Background: in a bench fruit tester, a geared motor hangs through the deck and turns a tray above it. This part holds the gearbox and two small supports for the tray. Datum: the tray's axis at deck level, z up.

Requirements:
- Gearbox: 36 mm diameter, face at z 3, pilot 22 x 2 mm, four M3 threads 6 mm deep on a 28 mm circle, on the x and y axes. It comes up through a 38 mm hole in the deck.
- Fixing to the frame: four M4 threads below the deck on a 47.14 mm square.
- Supports: two press-in pins, 4.05 mm diameter and 4 mm long, at (−39, ±44), their shoulders at z 11. Together they carry up to 30 N.
- The tray's seat turns above: a 16 mm boss reaches down to z 8, a 44 mm flange to z 12. The tray's underside is at z 15.
- Torque 2.1 N m; gearbox face up to about 60 °C.
- 100 a year.

The block has to centre the gearbox, pass its torque to four screws and reach out to two supports. The torque is small: 2.1 N m on screws 33 mm from the axis is 16 N each. A print does this without a mould, and PETG bears about 70 °C, which leaves some 10 K.

It is 11 mm thick, so the pins' shoulders sit directly on its top. Underneath, a 37 mm pocket 3 mm deep takes the gearbox, and a 22.3 mm recess centres its pilot. That leaves an 8 mm roof, through which four countersunk M3 screws pull the gearbox up. Their heads lie flush, since the flange turns 1 mm above.

A 17 mm bore clears the seat's boss by 0.5 mm all round. Two horns run out to the supports, so the rest of the block can stay 66 mm wide. I print it on its top with the pocket upward, which avoids supports, then ream the pin holes to 4 mm. Shallow grooves mark the upper face.

The part in build123d (millimetres):

```python
"""Motor block."""

from build123d import *

CLEAR = {2: 2.4, 2.5: 2.9, 3: 3.4, 4: 4.5, 5: 5.5}
SUNK = {3: 7, 4: 9}
lead_in = 0.4
gearbox_d = 36
gearbox_pilot = 22
gearbox_pcd = 28
pilot_h = 2
gearbox_screws = [(a * gearbox_pcd / 2, b * gearbox_pcd / 2) for a, b in ((1, 0), (0, 1), (-1, 0), (0, -1))]
block_h, block_roof, block_bore, block_square = 11, 8, 17, 47.14
block_half = [(39, 33, 4), (-24, 33, 12), (-50, 66, 4), (-33, 8, 20)]
block_grooves = [((-34.5, 29), (-29, 12)), ((-28, 33), (-16, 29.5))]
block_screws = [(a * block_square / 2, b * block_square / 2) for a in (1, -1) for b in (1, -1)]
glides = [(-39, s * 44) for s in (1, -1)]
glide_pin_d = 4


def at(points, z):
    return [Location((x, y, z)) for x, y in points]


def section(*points):
    """Half a section through the z axis, from (radius, z) corners."""
    with BuildSketch(Plane.XZ) as half:
        Polygon(*points, align=None)
    return half.sketch


def symmetric(half):
    """An outline about the x axis from its corners (x, y, radius) on the +y side, listed from +x to -x."""
    corners = [*half, *[(x, -y, r) for x, y, r in reversed(half)]]
    with BuildSketch() as plan:
        Polygon(*[(x, y) for x, y, _ in corners], align=None)
        for x, y, r in corners:
            fillet(plan.vertices().sort_by_distance((x, y, 0))[0], r)
    return plan.sketch


with BuildPart() as p:
    extrude(symmetric(block_half), block_h)
    # From below: the gearbox's pocket, the seat of its pilot and the way for the tray seat's boss
    pocket, pilot, way, face = gearbox_d / 2 + 0.5, gearbox_pilot / 2 + 0.15, block_bore / 2, block_h - block_roof
    revolve(section(
        (0, 0), (pocket + lead_in, 0), (pocket, lead_in), (pocket, face), (pilot + 0.3, face), (pilot, face + 0.3),
        (pilot, face + pilot_h + 0.2), (way, face + pilot_h + 0.2), (way, block_h), (0, block_h),
    ), mode=Mode.SUBTRACT)
    with Locations(at(gearbox_screws, block_h)):
        CounterSinkHole(CLEAR[3] / 2, SUNK[3] / 2, counter_sink_angle=90)
    with Locations(at(block_screws, block_h)):
        Hole(CLEAR[4] / 2)
    with Locations(at(glides, block_h)):
        CounterSinkHole(glide_pin_d / 2, glide_pin_d / 2 + lead_in, counter_sink_angle=90)
    with BuildSketch(Plane.XY.offset(block_h)):
        for (x0, y0), (x1, y1) in block_grooves:
            for s in (1, -1):
                SlotCenterPoint(((x0 + x1) / 2, s * (y0 + y1) / 2), (x1, s * y1), 2.4)
    extrude(amount=-1.2, mode=Mode.SUBTRACT)

result = p.part
```
